At each end of a welding robot's floor track the carriage must be stopped if its limit switch fails, and the track's two beams must be closed. Heights are from the floor, widths from the track's centre line.

- Beams: hollow, 120 wide, from 16 to 216 high, centred at -400 and +415, of weldable steel.
- Rails on top of them end at the same plane; their tops are at 263.
- The carriage carries one rubber buffer, 40 in diameter, at 0 across and 347 high.
- Worst push: 5.8 kN, with the drive stalled at its peak.
- Nothing may stand higher than 450.
- People walk past it.

Quantity: 24 a year.

The buffer strikes midway between the beams and 131 mm above them, so one plate that spans both beams and rises in the middle does both jobs. It is laser-cut S235, 20 thick and 955 wide, 10 beyond each beam for the weld.

From rail height, 263, at the sides it slopes up to a crown 240 wide and 380 high, 13 above the buffer's rim. The sides therefore cover the rails' ends, and the corners are rounded by 10.

A slot of 520 x 120 between the beams saves weight. Above it 192 mm of plate is left in the middle. Taken as a bar between the beams' inner faces, that sees 5,800 x 695 / 4 / 12,800 = 79 MPa, a third of yield.

A 6.6 hole opposite each beam vents it, and takes a screw that holds the plate while its edges are chamfered. The laser leaves them sharp, and people walk past, so the outline and the slot have 0.3 x 45° on both faces.

The model, in build123d:

```python
"""Track end. Closes both beams and stops the carriage's buffer. It is drawn lying flat: x is across the track from its centre line, y is up from the floor"""

from collections import namedtuple
from build123d import *

Guide = namedtuple("Guide", "w h pitch screw sink_d sink block_w block_l top gap across along depth")
G35 = Guide(34, 29, 80, 8, 14, 12, 70, 138, 55, 7.5, 50, 72, 13)  # ISO 12090-1 profile rail, size 35
CLEAR = {3: 3.4, 4: 4.5, 5: 5.5, 6: 6.6, 8: 9, 10: 11, 12: 13.5, 16: 17.5, 20: 22}  # ISO 273 clearance holes
SLEEPER_T = 16
BEAM_W = 120
BEAM_H = 200
RAIL_Y, REAR_BEAM_Y = 400, 415
STRIP_T = 18
BEAM_TOP = SLEEPER_T + BEAM_H
RAIL_Z = BEAM_TOP + STRIP_T
END_T, END_H = 20, 380
EDGE_BREAK = 0.3  # the chamfer on cut edges that a hand meets


def pierce(points, d):
    """Holes in the sketch that is being drawn."""
    with Locations(*points):
        Circle(d / 2, mode=Mode.SUBTRACT)


def outline(*points):
    """A polygon in the sketch that is being drawn, whichever way round its points run."""
    area = sum(a[0] * b[1] - b[0] * a[1] for a, b in zip(points, points[1:] + points[:1]))
    Polygon(*(points if area > 0 else points[::-1]), align=None)


END_VENTS = [(x, SLEEPER_T + BEAM_H / 2) for x in (-RAIL_Y, REAR_BEAM_Y)]  # they vent the beams, and hold the plate for chamfering

front, rear, shoulder, crown = -RAIL_Y - BEAM_W / 2 - 10, REAR_BEAM_Y + BEAM_W / 2 + 10, RAIL_Z + G35.h, 120
with BuildPart() as end:
    with BuildSketch() as shape:
        outline((front, 0), (rear, 0), (rear, shoulder), (crown, END_H), (-crown, END_H), (front, shoulder))
        fillet(shape.vertices(), 10)
        with Locations((0, BEAM_TOP / 2 + 20)):
            SlotOverall(520, 120, mode=Mode.SUBTRACT)
        pierce(END_VENTS, CLEAR[6])
    extrude(amount=END_T / 2, both=True)
    # the outline and the slot, on both faces; a vent's rim is a single edge, and is left as cut
    chamfer([edge for side in end.faces().filter_by(Plane.XY) for rim in side.wires() if len(rim.edges()) > 1 for edge in rim.edges()], EDGE_BREAK)

result = end.part
```
